When a drone's arm is unfolded, something must lock its hinge straight. That is this sleeve, which a gloved hand turns and slides along the arm.

Datum: the hinge's joint face, x outwards along the arm.

- Inner half of the hinge: an outside thread M48 x 2 from x -22 to -11. Behind it the half is 41 mm across and smooth to x -77, where the sleeve may park.
- Outer half: a 48 mm pilot from x 12 to 20 with a 2 mm O-ring in a groove 44.6 mm across, then a flange 54 mm across whose face at x 20 takes the sleeve's end.
- Unlocked, the sleeve must leave everything beyond x -22 free.
- Bending at the joint: up to 61 N m.
- Rain, grit and spray; locked and unlocked daily.
- Room: 60 mm across.
- Quantity: 6,000 a year.

The sleeve reaches from the start of the thread to the flange, 42 mm. Backed off by the same 42 mm it clears the joint. Only the first 11 mm are threaded, so five and a half turns free it and the rest is a slide.

Ahead of the thread the bore is 48.2 mm. That is 0.2 mm over the pilot and squeezes the O-ring by 10 %, for drag. A lead-in at the mouth lets the ring enter uncut.

Wet gloves need grip, so twelve shallow flutes run along the outside. They come free with an extruded 6061-T6 bar, which is sawn, bored and threaded; milling them 6,000 times a year would cost more. At the flutes' roots the outside is 52 mm and the wall 1.9 mm. If the sleeve carried all 61 N m as a tube, its modulus of 3,600 mm³ would keep it at 17 MPa.

Hard anodising stands the sliding and the grit.

The model, in FreeCAD:

```python
"""Lock sleeve. Screws along the hinge's inner half, over the joint, and bears on the outer half's flange; the O-ring's drag keeps it from shaking loose."""

import FreeCAD as App
import Part
from FreeCAD import Vector

FLANGE_X = 20
THREAD_D = 48
THREAD_FROM = -22
THREAD_TO = -11
SLEEVE_D = 54
SLEEVE_BORE = 48.2
FLUTES = 12
FLUTE_R = 5
FLUTE_ROOT = 52

X_AXIS = Vector(1, 0, 0)


def outline(points):
    corners = [Vector(x, y, 0) for x, y in points]
    return Part.Face(Part.makePolygon(corners + corners[:1]))


def turned_x(points):
    """Revolves (x, radius) points about X."""
    return outline(points).revolve(Vector(0, 0, 0), X_AXIS, 360)


SLEEVE_OUTSIDE = [(FLANGE_X, SLEEVE_D / 2 - 0.5), (FLANGE_X - 1, SLEEVE_D / 2 + 0.5), (THREAD_FROM + 7, SLEEVE_D / 2 + 0.5), (THREAD_FROM, SLEEVE_D / 2 - 1.6)]
SLEEVE_INSIDE = [(FLANGE_X, SLEEVE_BORE / 2 + 0.5), (FLANGE_X - 1.5, SLEEVE_BORE / 2), (THREAD_TO, SLEEVE_BORE / 2), (THREAD_TO, THREAD_D / 2), (THREAD_FROM, THREAD_D / 2)]


def sleeve_extrusion():
    """The fluted extrusion that the sleeves are turned from."""
    length = FLANGE_X - THREAD_FROM
    bar = Part.makeCylinder(SLEEVE_D / 2, length, Vector(THREAD_FROM, 0, 0), X_AXIS)
    flute = Part.makeCylinder(FLUTE_R, length, Vector(THREAD_FROM, FLUTE_ROOT / 2 + FLUTE_R, 0), X_AXIS)
    return bar.cut([flute.rotated(Vector(0, 0, 0), X_AXIS, i * 360 / FLUTES) for i in range(FLUTES)])


result = sleeve_extrusion().common(turned_x(SLEEVE_OUTSIDE + SLEEVE_INSIDE[::-1]))
Part.show(result)
```
